A camera and a range sensor look out through two small round windows in the front of a robot's head. Design what holds them.

Heights are from the top of the steel plate that it stands on, which is itself 733 mm above the floor; distances are forward from the robot's axis. The windows are at 250 mm, 89 and 51 high, both 15 mm across. The camera looks level through the upper one. The range sensor looks through the lower one and must see the floor about 1.1 m ahead of that window. Both cases are 28 x 16 mm, with M3 threads 20 mm apart in their backs and a 7 x 4 mm socket between them, plugged in from behind. The lenses stand 8.5 mm (camera) and 15 mm (range sensor) ahead of the back.

The plate has two M3 threads at 168 mm, 12 mm to each side. Each device weighs about 12 g. 2,000 robots a year.

From the lower window, 784 mm above the floor, a spot 1.1 m ahead lies about 35 degrees down. So the two devices need faces 35 degrees apart, and one bent strip can give both.

The strip is 1.5 mm DC01, 40 mm wide, laser-cut, bent and zinc-plated. Its top stands upright 235 mm ahead of the axis and carries the camera at 89 mm. At a knee 73 mm up, it leans back by 35 degrees. The range sensor sits 10.5 mm below the knee, so its sight line drops to the lower window on the way out. The same slope runs on down to the plate and ends in a flat foot, so no separate leg is needed.

Each face has two 3.4 mm holes and a 9 mm hole between them, through which the socket is reached from behind. With devices of 12 g, the bends set the aim, not strength.

The model, in build123d:

```python
"""Camera bracket. Holds the camera level, and below its knee the range sensor, tilted toward the floor."""

from math import cos, radians, sin, tan
from build123d import *

EYE_ZS = (784, 822)
PLATE_T = 3
BASE_T = 5
BRACKET_T = 1.5
BASE_Z = 65
POST_LENGTH = 108
UPRIGHT_LENGTH = 438
BASE_TOP = BASE_Z + BASE_T
DECK_Z = BASE_TOP + POST_LENGTH
DECK_TOP = DECK_Z + PLATE_T
FLOOR_Z = DECK_TOP + POST_LENGTH
FLOOR_TOP = FLOOR_Z + PLATE_T
HEAD_Z = FLOOR_TOP + UPRIGHT_LENGTH
HEAD_TOP = HEAD_Z + PLATE_T
CLEAR = {3: 3.4, 4: 4.5, 5: 5.5, 6: 6.6}  # clearance holes to ISO 273


def both(x, *rest):
    """A place and its mirror image across the middle."""
    return [(x, *rest), (-x, *rest)]


EYE_WEB_Y, EYE_PITCH, EYE_FEET = -235, 20, both(12, -168)
EYE_KNEE_Z, EYE_TILT, EYE_DROP = 806, 35, 10.5  # the range sensor sees the floor 1.1 m ahead
LEFT = (1, 0, 0)


def across(y):
    """The upright plane at y: its coordinates are x and z, and it faces the front."""
    return Plane.XZ.offset(-y)


def sloping(y, z, angle):
    """The plane through y and z that rises toward the back."""
    return Plane((0, y, z), x_dir=LEFT, z_dir=(0, -sin(radians(angle)), cos(radians(angle))))


EYE_FACES = [across(EYE_WEB_Y).shift_origin((0, EYE_WEB_Y, EYE_ZS[1])), Plane(sloping(EYE_WEB_Y, EYE_KNEE_Z, 90 + EYE_TILT).location * Pos(0, -EYE_DROP))]


def bent(plane, points, t):
    """The section of a bent sheet: the points run along one face, and the metal lies to their left."""
    spots = [Vector(*p) for p in points]
    lefts = [(b - a).normalized().rotate(Axis.Z, 90) for a, b in zip(spots, spots[1:])]
    mitres = [lefts[0], *[(a + b) / (1 + a.dot(b)) for a, b in zip(lefts, lefts[1:])], lefts[-1]]
    other = [p + m * t for p, m in zip(spots, mitres)]
    to_left = [a.cross(b).Z > 0 for a, b in zip(lefts, lefts[1:])]
    with BuildSketch(plane) as section:
        with BuildLine():
            FilletPolyline(*spots, radius=[2 * t if left else t for left in to_left])
            FilletPolyline(*other, radius=[t if left else 2 * t for left in to_left])
            Line(spots[0], other[0])
            Line(spots[-1], other[-1])
        make_face()
    return section.sketch


def holes(*groups):
    """A sketch of round holes, from pairs of a diameter and its places."""
    with BuildSketch() as sketch:
        for d, places in groups:
            with Locations(*[place[:2] for place in places]):
                Circle(d / 2)
    return sketch.sketch


knee = EYE_KNEE_Z - HEAD_TOP
with BuildPart() as bracket:
    points = [(EYE_WEB_Y, EYE_ZS[1] - HEAD_TOP + 12), (EYE_WEB_Y, knee), (EYE_WEB_Y + knee * tan(radians(EYE_TILT)), 0), (EYE_FEET[0][1] + 8, 0)]
    extrude(bent(Plane.YZ, points, BRACKET_T), amount=20, both=True)
    fillet(bracket.edges().filter_by(Axis.Y).group_by(Axis.Z)[-1] + bracket.edges().filter_by(Axis.Z).group_by(Axis.Y)[-1], 4)
    with Locations(*EYE_FEET):
        Hole(CLEAR[3] / 2, 2 * BRACKET_T)
    for face in EYE_FACES:
        with BuildSketch(Plane(Pos(0, 0, -HEAD_TOP) * face.location)):
            add(holes((CLEAR[3], both(EYE_PITCH / 2, 0)), (9, [(0, 0)])))
        extrude(amount=-BRACKET_T, mode=Mode.SUBTRACT)

result = bracket.part
```
